A therapist steers a walking exoskeleton by two upright tubes, 25 mm in diameter, that stand against the rear face of an 8 mm back plate. Each tube is held at two heights, 133 mm apart, and this is the part that holds it there; we need 120 a year. At each place the plate has two countersunk M5 holes, 17.5 mm either side of the tube's centre line, with the screws coming from the front. A 200 N pull at the grip, 807 mm above the lower holding point, tries to lift the tube off the plate with 1.2 kN at the upper one. The grip also stands 135 mm to one side of the tube, so the same pull twists the tube by 27 N m. Two 5 mm dowels in the plate, which enter the tube between the two places, keep it from turning; in doing so they press it sideways against the part at each place with 1.2 kN. The battery pack covers both places, with its floor 31 mm from the plate.

The load pulls the tube off the plate and sideways, so the part is a saddle over it: a 25 mm bore, open toward the plate, with a leg on each side. The legs end 0.5 mm short of the plate. The screws therefore squeeze the tube against the plate instead of seating the legs first.

The crown is 5 mm thick over the tube and the saddle is 46 mm wide and 14 mm high. Each leg has an M5 thread 13 mm deep, with 2.5 mm of metal between thread and bore. Shared by two screws, the lift of 1.2 kN is 0.6 kN each. The sideways push acts 12.5 mm from the plate and adds 1.2 kN x 12.5 / 35 = 0.43 kN to one of them, which makes 1.03 kN, or 73 MPa in an M5. The screws could bear far more, but the crown decides their tightness: the legs stay clear of the plate, so all the preload bends it. Tighten them to 1.2 N m, with medium thread-locker, for about 1.2 kN each; the usual 5 N m of an M5 would bend the crown for good.

6061-T6 is not strong enough. If the tube bears on the middle of the crown, 1.2 kN at 17.5 mm is 21 N m, and in a section of 14 x 5 mm that is 360 MPa; 6061-T6 yields at about 275 MPa, 7075-T6 at about 500. The part must therefore be made of 7075-T6, as the battery pack leaves only 1 mm for a thicker crown. The whole outline, bore included, is milled in one direction, and the outer corners are rounded to 19 mm to save weight.

The model, in CadQuery:

```python
"""Handle clamp. The tube's axis is z, and the plate's rear face lies at y = -12.5."""

import math
import cadquery as cq

PITCH = {3: 0.5, 4: 0.7, 5: 0.8}
TUBE_D = 25
CLAMP_W = 46
CLAMP_H = 14
CLAMP_SCREWS = 35
CLAMP_GAP = 0.5


def tapped(size, mouth, end):
    """A blind thread, with its core hole two pitches deeper and the drill's point."""
    way, core = math.copysign(1, end - mouth), size - PITCH[size]
    floor = end + way * 2 * PITCH[size]
    return (
        cq.Workplane("XY")
        .polyline([
            (0, mouth),
            (size / 2, mouth),
            (size / 2, end),
            (core / 2, end),
            (core / 2, floor),
            (0, floor + way * 0.3 * core),
        ])
        .close()
        .revolve(360, (0, 0, 0), (0, 1, 0))
    )


foot, r = CLAMP_GAP - TUBE_D / 2, TUBE_D / 2

part = (
    cq.Workplane("XY", origin=(0, foot, 0))
    .box(CLAMP_W, r + 5 - foot, CLAMP_H, centered=(True, False, True))
    .edges("|Z and >Y")
    .fillet(19)
)

channel = (
    cq.Workplane("XY", origin=(0, -r, 0))
    .slot2D(2 * TUBE_D, TUBE_D, 90)
    .extrude(CLAMP_H, both=True)
)
part = part.cut(channel)

thread = tapped(5, foot, foot + 13)
for x in (CLAMP_SCREWS / 2, -CLAMP_SCREWS / 2):
    part = part.cut(thread.translate((x, 0, 0)))

result = part
```
